- The rigid core of a prosthetic middle fingertip. It hinges at the middle joint and is pulled round by a link.
- Datum: joint axis and centre plane; z to the tip, y to the palm.
- Joint: cheeks 7.8 mm apart, with room between them for a radius of 6.3 mm about the axis; pivot 3.47 mm, in two plain bushes 5.05 mm outside and 2.5 mm long.
- Link: 2 mm thick and 2.6 mm wide, with an eye 3.7 mm across, on a pin at y=2.2, z=7. The pin is a shoulder screw: head 3 × 0.8 mm, shoulder 2 × 4.5 mm, then M1.6. The link comes from the knuckle side and swings close past the joint as the tip curls 100°.
- A soft tip clips over the core and must not come off in use. Its skin ends at z=35.5, and at y=4 to 5.6 on the pad, where it wants about 2 mm of softness.
- Force at the tip: 13 N normally, 36 N in an overload, which pulls the link with 355 N.
- Wet use. 200 a year.

The link's pull of 355 N lands on a 2 mm pin in a part only 7.4 mm wide, so I mill it from 7075 aluminium, then anodise and paint it against water.

That width leaves 0.4 mm of play between the cheeks. A slot of 2.3 mm lets the link swing past the joint and leaves 2.55 mm of metal on each side. It is 7.7 mm deep at the nose, so I mill it from the palm side with a long 2 mm end mill: a 20 mm saw would have only 2.3 mm between its axis and the metal, too little for its arbor. The two bushes, one in each side, end just short of the slot. The pin's head is sunk flush, and its shoulder reaches 0.45 mm into the far side before the thread begins, so the pin is held on both sides of the link.

The nose is round, 6 mm about the joint, to turn between the cheeks. From there the core tapers to z=28, so the end of the finger is soft for 7.5 mm. Its palm face lies at y=2.2, which leaves about 2 to 3.4 mm for the pad. A round notch in that face, 0.6 mm deep at z=15, is the catch for the soft tip.

The model, in FreeCAD:

```python
"""Long core."""

import math
import FreeCAD as App
import Part
from FreeCAD import Vector

PIN_D = 2
SIZES = {"long": (39, 35.5), "medium": (37, 31), "short": (29, 25.5)}  # knuckle to middle joint, middle joint to tip
CURL = 21.5
NOSE_R = 6
PIVOT_BUSH_D = 5
CORE_HALF, TANG_SHORT, TANG_PALM, TANG_CATCH = 3.7, 7.5, 2.2, (15, 1.6, 0.6)  # the catch's place, radius and depth
LINK_SLOT = 2.3
LINK_CRANK = 7.3
LINK_CRANK_ANGLE = 39
CRANK_SCREW, CRANK_THREAD = (3, 0.8, 4.5, 2), 1.6  # its head, across and high; its shoulder and its thread, long
CRANK_SEAT, CRANK_PILOT = 5.4, (1.85, 5.9)  # reamed on both sides of the link; the drill's size and depth
CORE_SLOT = ((8.3, -12), (8.3, 2.5))
SAW_D = 20  # across the rounded end of the link's slot, which is milled, not sawn


def polar(r, angle):
    return r * math.cos(math.radians(angle)), r * math.sin(math.radians(angle))


def leaning(r, angle):
    """The (y, z) at r from a pivot, leaning from +z toward the palm."""
    return polar(r, 90 - angle)


def bore(at, d, depth):
    """A flat-bottomed hole's cylinder, from a place on the core's side toward +x."""
    return Part.makeCylinder(d / 2, depth, at, Vector(1, 0, 0))


def lines(*points):
    """Straight edges through (y, z) points."""
    return Part.makePolygon([Vector(0, y, z) for y, z in points]).Edges


def arc(*points):
    """An arc through three (y, z) points."""
    return Part.Arc(*[Vector(0, y, z) for y, z in points]).toShape()


def extrude_both(face, amount):
    """The face extruded that far each way along x."""
    return face.translated(Vector(-amount, 0, 0)).extrude(Vector(2 * amount, 0, 0))


def tang_outline(size):
    """The tip's core from the side."""
    long = SIZES[size][1]
    end = long - TANG_SHORT
    crank = leaning(LINK_CRANK, LINK_CRANK_ANGLE - CURL)
    nose_start, nose_end = (-NOSE_R, 0), polar(NOSE_R, 20)
    edges = [arc(nose_start, (0, -NOSE_R), nose_end)]
    edges += lines(nose_end, (crank[0] + 2.3, crank[1] + 1), (TANG_PALM, 12), (TANG_PALM, end - 1.9))
    edges.append(arc((TANG_PALM, end - 1.9), (0.3, end), (-1.6, end - 1.6)))
    edges += lines((-1.6, end - 1.6), (-4.6, 0.33 * long), (-NOSE_R + 0.4, 4), nose_start)
    return Part.Face(Part.Wire(edges))


def slot_outline():
    """The link's slot from the side."""
    (y, low), (_, high) = CORE_SLOT
    r = SAW_D / 2
    edges = [arc((y - r, low), (y, low - r), (y + r, low))]
    edges += lines((y + r, low), (y + r, high))
    edges.append(arc((y + r, high), (y, high + r), (y - r, high)))
    edges += lines((y - r, high), (y - r, low))
    return Part.Face(Part.Wire(edges))


size = "long"

core = extrude_both(tang_outline(size), CORE_HALF)

catch_at, catch_r, catch_deep = TANG_CATCH
catch_z = min(catch_at, SIZES[size][1] - TANG_SHORT - 3.6)
core = core.cut(bore(Vector(-CORE_HALF, TANG_PALM + catch_r - catch_deep, catch_z), 2 * catch_r, 2 * CORE_HALF))

core = core.cut(bore(Vector(-CORE_HALF, 0, 0), PIVOT_BUSH_D, 2 * CORE_HALF))

crank_at = Vector(-CORE_HALF, *leaning(LINK_CRANK, LINK_CRANK_ANGLE - CURL))
core = core.cut(bore(crank_at, CRANK_SCREW[0] + 0.1, CRANK_SCREW[1]))
core = core.cut(bore(crank_at, PIN_D, CRANK_SEAT))
core = core.cut(bore(crank_at, *CRANK_PILOT))
core = core.cut(bore(crank_at, CRANK_THREAD, 2 * CORE_HALF))

core = core.cut(extrude_both(slot_outline(), LINK_SLOT / 2))

result = core.removeSplitter()
Part.show(result)
```
